Rear half of the cover round a humanoid robot's left upper arm. The datum is the arm's turning axis at the output face of the drive inside it: x outward, y back, z up.

Requirements:
- The Ø60 drive and the equally wide shelf that it hangs from fill z = -2.5 to 54 and turn ±150° relative to the cover, without touching it even when someone grips the arm.
- The shoulder's cover ends at z = 59.
- The arm's frame offers two M2.5 threads on a land at y = 18.2, at x = 0 and 14, z = -24.
- The front half meets this one at y = 0. Its two posts for 2.9 mm tapping screws end there, at (x, z) = (-19.8, -16) and (-16.5, -27).
- The elbow's drum, Ø67.6, lies along x through y = -25.5, z = -66.
- All screws go in from behind, with sunk heads.
- It takes knocks when the robot falls. 3,000 a year.

The gap to the turning drive decides the material. A slim arm leaves only about 0.9 mm behind the drive, and a gripping hand must not close it. Aluminium is some thirty times stiffer than a moulded plastic, so the cover is a 2 mm die casting in A380, painted.

It is a half tube that draws straight back, with 1.5° of draft on its flanks, 0.75° in the screws' wells and 0.6° on its two ends. All four screw holes and the wells for their heads lie along that pull, so they come out of the die finished and nothing is drilled. Each head bears on a floor 1.6 to 1.8 mm thick.

The upper edge stops at z = 56, 3 mm short of the shoulder's cover. Below the drive the tube narrows toward the elbow, where a hollow of 34.6 mm radius clears the drum by 0.8 mm. The edge toward the front half stands back 0.2 mm, so that paint doesn't hold the halves apart.

CAD program (CadQuery, mm):

```python
"""Left arm back."""

import math
import cadquery as cq

ARM_YAW_AT = (6, 0, -145)
ELBOW_AT = (0, -25.5, -66)
SKIN = 2
SEAM = 0.2
DRAFT = 1.5
COVER_SCREW, COVER_FLOOR, TAPPING = 2.5, 1.8, 2.9
ARM_SEAM = -86
SEAM_DRAFT = 0.6
# z, the range in x, the range in y, the exponents of the curve toward -y and +y
ARM_ROWS = [(ARM_SEAM - ARM_YAW_AT[2] - 3, -33.2, 33.2, -32.9, 32.9, 2.15, 2.15), (28, -33.5, 33.5, -33.2, 33.2, 2.15, 2.15), (-2, -33.3, 33.3, -32.9, 32.9, 2.2, 2.2), (-13, -30, 32.5, -27.2, 30.4, 3.9, 2.9),
            (-25, -26.5, 31.8, -23.4, 27.6, 4.8, 3.7), (-40, -23.5, 30.8, -23, 25.4, 4.6, 4.4), (-51, -21.5, 30.3, -21.5, 21, 4.6, 4.5), (-59.5, -20.5, 30, -20, 16.5, 4.6, 4.6)]
ELBOW_CAP = 34.6
ARM_STUDS, ARM_POSTS = [(x, -24, 18.2, COVER_SCREW) for x in (0, 14)], [(-19.8, -16, 0), (-16.5, -27, 0)]


def peg(x, z, d, y0, y1, draft=DRAFT):
    """A round post of diameter d at y0 that narrows toward y1 (widens, with a negative draft)."""
    length = y1 - y0
    return cq.Workplane(obj=cq.Solid.makeCone(d / 2, d / 2 - length * math.tan(math.radians(draft)), length, cq.Vector(x, y0, z), cq.Vector(0, 1, 0)))


def distances(steps):
    """The distance from the start to each end of the steps."""
    run = [0]
    for step in steps:
        run.append(run[-1] + step)
    return run


def step_at(run, s):
    """The index of the step in which the distance s lies."""
    return min(sum(r <= s for r in run), len(run) - 1) - 1


def spline(fine, steps):
    run = distances((b - a).Length for a, b in zip(fine, fine[1:]))

    def at(s):
        i = step_at(run, s)
        return fine[i] + (fine[i + 1] - fine[i]) * ((s - run[i]) / (run[i + 1] - run[i]))

    step = run[-1] / steps
    ways = [(fine[1] - fine[0]).normalized() * step, (fine[-1] - fine[-2]).normalized() * step]
    return cq.Edge.makeSpline([at(step * k) for k in range(steps + 1)], tangents=ways, parameters=list(range(steps + 1)), scale=False)


def section(row, foot, shear):
    """The half of a section that stands on the foot, leaning in by the draft."""
    u, a0, a1, _, b1, _, n = row
    middle, wide, deep = (a0 + a1) / 2, (a1 - a0) / 2, b1 - foot
    lean = math.tan(math.radians(DRAFT))
    quadrant = []
    for k in range(201):
        t = math.pi / 2 * k / 200
        p = wide * math.cos(t) ** (2 / n) if k < 200 else 0
        q = deep * math.sin(t) ** (2 / n)
        quadrant.append((p * (1 - min(lean * q / wide, 0.6 * q / deep)), q))
    right = [cq.Vector(middle + p, foot + q, u + shear * q) for p, q in quadrant]
    left = [cq.Vector(middle - p, foot + q, u + shear * q) for p, q in quadrant]
    arch = right + left[-2::-1]
    return cq.Wire.assembleEdges([spline(arch, 16), cq.Edge.makeLine(arch[-1], arch[0])])


def fine_rows(rows):
    """Rows at steps of about half a millimetre, on curves that pass through the given ones and never overshoot them."""
    steps = [row_step(a, b) for a, b in zip(rows, rows[1:])]
    rates = [[(v - u) / h for u, v in zip(a, b)] for a, b, h in zip(rows, rows[1:], steps)]
    slopes = [rates[0], *([2 * p * q / (p + q) if p * q > 0 else 0 for p, q in zip(a, b)] for a, b in zip(rates, rates[1:])), rates[-1]]
    out = []
    for k, h in enumerate(steps):
        count = math.ceil(2 * h)
        for t in (i / count for i in range(count)):
            out.append([(1 + 2 * t) * (1 - t) ** 2 * a + t * (1 - t) ** 2 * h * p + t * t * (3 - 2 * t) * b + t * t * (t - 1) * h * q
                        for a, b, p, q in zip(rows[k], rows[k + 1], slopes[k], slopes[k + 1])])
    return [*out, list(rows[-1])]


def row_step(a, b):
    return math.hypot(b[0] - a[0], max(abs(v - u) for u, v in zip(a[1:5], b[1:5])))


def hollowed(rows, wall, past):
    """The rows of the room inside a wall. It runs past the open ends."""
    out = []
    for r in rows:
        near = [(s, math.sqrt(max(wall * wall - (s[0] - r[0]) ** 2, 0))) for s in rows if r[0] - wall < s[0] <= r[0] + wall]
        out.append([r[0], *(max(s[i] + w for s, w in near) if i % 2 else min(s[i] - w for s, w in near) for i in (1, 2, 3, 4)), *r[5:]])

    def onward(a, b):
        return [v + (v - u) * past / abs(a[0] - b[0]) for v, u in zip(a, b)]

    return [onward(out[0], out[6]), *out, onward(out[-1], out[-7])]


def arm_skin(wall=0, step=7):
    """A smooth tube round the yaw drive, or the room inside its wall."""
    fine = fine_rows(sorted(ARM_ROWS))
    fine = hollowed(fine, wall, 1.5) if wall else fine
    run = distances(row_step(a, b) for a, b in zip(fine, fine[1:]))
    foot = -1.5 if wall else -0.5

    def wire(s):
        i = step_at(run, s)
        row = [a + (b - a) * (s - run[i]) / (run[i + 1] - run[i]) for a, b in zip(fine[i], fine[i + 1])]
        near = [max(0, 1 - gone / 45) for gone in (s, run[-1] - s)]
        return section(row, foot, math.tan(math.radians(SEAM_DRAFT)) * (near[0] - near[1]))

    count = max(round(run[-1] / step), 6)
    return cq.Workplane(obj=cq.Solid.makeLoft([wire(run[-1] * k / count) for k in range(count + 1)]))


# studs (x, z, y, d): a sunk boss that lands at y, for a screw from outside
studs = ARM_STUDS + [(*post, TAPPING) for post in ARM_POSTS]

room = arm_skin(SKIN)
for x, z, y, d in studs:
    room = room.cut(peg(x, z, 2 * d + 3.4, y, y + 95, -0.75), clean=False)

past_parting = cq.Workplane("XY").box(200, 100, 200).translate((0, SEAM - 50, 0))
elbow_room = cq.Workplane("YZ", origin=ELBOW_AT).circle(ELBOW_CAP).extrude(50, both=True)

cover = (
    arm_skin()
    .cut(past_parting, clean=False)
    .cut(room, clean=False)
    .cut(elbow_room, clean=False)
)
for x, z, y, d in studs:
    well = peg(x, z, 2 * d + 0.4, y + COVER_FLOOR, y + 95, -0.75)
    pin = peg(x, z, d + 0.5, y - 0.5, y + COVER_FLOOR + 0.5, 1)
    cover = cover.cut(well, clean=False).cut(pin, clean=False)

result = cover
```
